A plastic pipe, 114.3 mm across, is fixed for good under a drone. Two saddles sit on top of it. Design what goes round underneath and holds the pipe up against one saddle.

Datum: the pipe's axis. The saddle is 14 mm wide. It has an ear on each side whose flat underside lies 4.7 mm above the axis, with an M4 bolt at 69 mm from the middle. The bolt head, 7.6 mm across, comes from below. A foam tape, 2 mm thick and 14 mm wide, lies against the pipe and should be squeezed to 1.4 mm.

Pipe and load weigh about 2.2 kg. Their centre of gravity lies 33 mm behind the front saddle and 16 mm ahead of the rear one, so a hard landing at 15 g pulls the rear support down with about 215 N, and the front one with half of that. Both get the same part. Ground clearance is short, so let it reach no more than 5 mm below the pipe. Wet grass. 240 a year.

A thin strap takes the least ground clearance. I cut it from 1.2 mm stainless sheet, 14 mm wide to match the saddle, then bend the ears and roll the middle. Stainless stands up to wet grass even where its paint is scratched.

The inside radius is 58.55 mm: the pipe's 57.15 plus the squeezed tape's 1.4. Below the pipe the strap therefore takes up only 2.6 mm.

At each end a short straight leg rises and turns outward into a flat ear, whose top meets the saddle 4.7 mm above the axis. The ear has a 4.5 mm hole for the M4 bolt and ends 75 mm from the middle.

The ears are the weak place, because they bend. At the rear saddle each takes 108 N about 6 mm from the edge of the bolt's head: 650 N mm on a section modulus of 3.4 mm³, or about 190 MPa. That stays below the steel's yield of a little over 200 MPa, but only just.

CAD program (OpenSCAD, mm):

```openscad
// Band.

$fn = 360;

M4_CLEAR = 4.5;
DUMMY_D = 114.3;
SADDLE_W = 14;
EAR_X = 69;
EAR_REACH = 75;
BAND_T = 1.2;
BAND_BEND = 1.5;
BAND_LEG = 2;
LINER_T = 2;
LINER_SQUEEZE = 0.6;
BAND_R = DUMMY_D / 2 + LINER_T - LINER_SQUEEZE;
BAND_EAR_Z = BAND_LEG + BAND_BEND + BAND_T;

r = BAND_R;
t = BAND_T;
bend = r + t + BAND_BEND;
eps = 0.1;

function arc(c, radius, start, sweep) =
    let (n = ceil($fn * abs(sweep) / 360))
    [for (i = [0:n])
        let (a = start + sweep * i / n)
        c + radius * [cos(a), sin(a)]];

module half_profile() {
    polygon(concat(
        arc([0, 0], r, 270, 90),
        arc([bend, BAND_LEG], BAND_BEND + t, 180, -90),
        [[EAR_REACH, BAND_EAR_Z], [EAR_REACH, BAND_EAR_Z - t]],
        arc([bend, BAND_LEG], BAND_BEND, 90, 90),
        arc([0, 0], r + t, 0, -90)
    ));
}

module band() {
    difference() {
        rotate([90, 0, 0])
            linear_extrude(height = SADDLE_W, center = true)
                union() {
                    half_profile();
                    mirror([1, 0]) half_profile();
                }
        for (x = [-EAR_X, EAR_X])
            translate([x, 0, BAND_EAR_Z - t - eps])
                cylinder(d = M4_CLEAR, h = t + 2 * eps);
    }
}

band();
```
